Design the body of a suction nozzle that surrounds a screwdriver bit and holds a small screw at its point by vacuum. Datum: bit axis, z = 0 at the underside of the screwdriver's foot.

- Bit: 4 mm shank down to z = -56, 2.6 mm below z = -58. It turns at 1,000 rpm, and must drop out downward once the tip is removed.
- A plain bush, 5.5 mm outside and 4 mm long, guides the shank at the top and closes the body there.
- Exchangeable tip: 6 mm outside, its upper end at z = -74, held by an M3 set screw.
- Holder: 8 mm thick, from z = -55 to -47, with a 10.1 mm hole, chamfered 0.5 mm at its lower end. An M10 × 1 nut, 5 mm high, lies on top.
- Vacuum fitting: M5 thread 4 mm long, with an 8 mm sealing washer, at the rear.
- Clean indoor air; the part must not rust.
- 600 a year.

Everything lies round the bit's axis, so the body is turned, from stainless 303, which cuts freely and doesn't rust.

A 10 mm neck passes the holder and carries the M10 × 1 thread. Below it the body widens to 20 mm, which gives a shoulder under the holder and enough wall for the fitting. The bore is 4.5 mm, so the 4 mm bit drops through. The bush sits in a 5.5 mm seat at the top, and the tip in a 6 mm socket, 7 mm deep, at the bottom.

The vacuum port is at z = -66, where the bit is only 2.6 mm thick. The ring left for air is 10.6 mm² there, against 3.3 mm² beside the full shank. A flat is milled 8.5 mm from the axis. It is 10.5 mm wide on the round body, and so seats the whole washer. The M5 thread ends 0.85 mm short of the bore, and a 2.5 mm hole goes on. The set screw comes in at z = -77.5.

The model, in CadQuery:

```python
"""Nozzle. Body of the suction nozzle. The bit's shank runs in a bush that closes its top; with the tip out, the bit drops through."""

import cadquery as cq

LEFT = (-1, 0, 0)
FRONT = (0, -1, 0)
LEAD_IN = 0.5  # chamfer at the mouths of the bush's seat and the tip's socket
NOZZLE_D, NOZZLE_BORE, NOZZLE_FLAT, NOZZLE_BUSH = 20, 4.5, 8.5, (5.5, 4)
NOZZLE_TIP_D = 6
NOZZLE_SOCKET = 7
NOZZLE_SCREW_Z = -77.5
NOZZLE_FOOT_Z = (-55, -47)
NOZZLE_BODY_Z = -81
NOZZLE_PORT_Z = -66


def hole(point, way, d, depth):
    """A hole from the point along way. The 5 mm one is tapped M5 and the 3 mm one M3; all others are plain."""
    return cq.Workplane(cq.Plane(origin=point, normal=way)).circle(d / 2).extrude(depth)


def turned(*profile):
    """Revolves (diameter, z) corners about z."""
    return cq.Workplane("XZ").polyline([(d / 2, z) for d, z in profile]).close().revolve(360, (0, 0, 0), (0, 1, 0))


NOZZLE_TOP = NOZZLE_FOOT_Z[1] + 6

seat_z, top, low, (bush_d, bush_l) = NOZZLE_FOOT_Z[0], NOZZLE_TOP, NOZZLE_BODY_Z, NOZZLE_BUSH
nozzle = turned(
    # tip's socket
    (NOZZLE_BORE, low + NOZZLE_SOCKET),
    (NOZZLE_TIP_D, low + NOZZLE_SOCKET),
    (NOZZLE_TIP_D, low + LEAD_IN),
    (NOZZLE_TIP_D + 2 * LEAD_IN, low),
    # outside
    (NOZZLE_D - 1, low),
    (NOZZLE_D, low + 0.5),
    (NOZZLE_D, seat_z),
    (10.8, seat_z),
    (10, seat_z + 0.4),
    (10, top - 0.7),
    (8.6, top),
    # bush's seat
    (bush_d + 2 * LEAD_IN, top),
    (bush_d, top - LEAD_IN),
    (bush_d, top - bush_l - 1),
    (NOZZLE_BORE, top - bush_l - 1),
)
nozzle = (
    nozzle
    # the fitting's washer seals on this flat
    .cut(
        cq.Workplane(origin=(0, NOZZLE_FLAT, NOZZLE_PORT_Z))
        .box(NOZZLE_D, NOZZLE_D - NOZZLE_FLAT, 12, centered=(True, False, True))
    )
    .cut(hole((0, NOZZLE_FLAT, NOZZLE_PORT_Z), FRONT, 5, 5.4))  # M5 vacuum port
    .cut(hole((0, NOZZLE_FLAT, NOZZLE_PORT_Z), FRONT, 2.5, NOZZLE_FLAT))
    .cut(hole((NOZZLE_D / 2, 0, NOZZLE_SCREW_Z), LEFT, 3, NOZZLE_D / 2))
)

result = nozzle
```
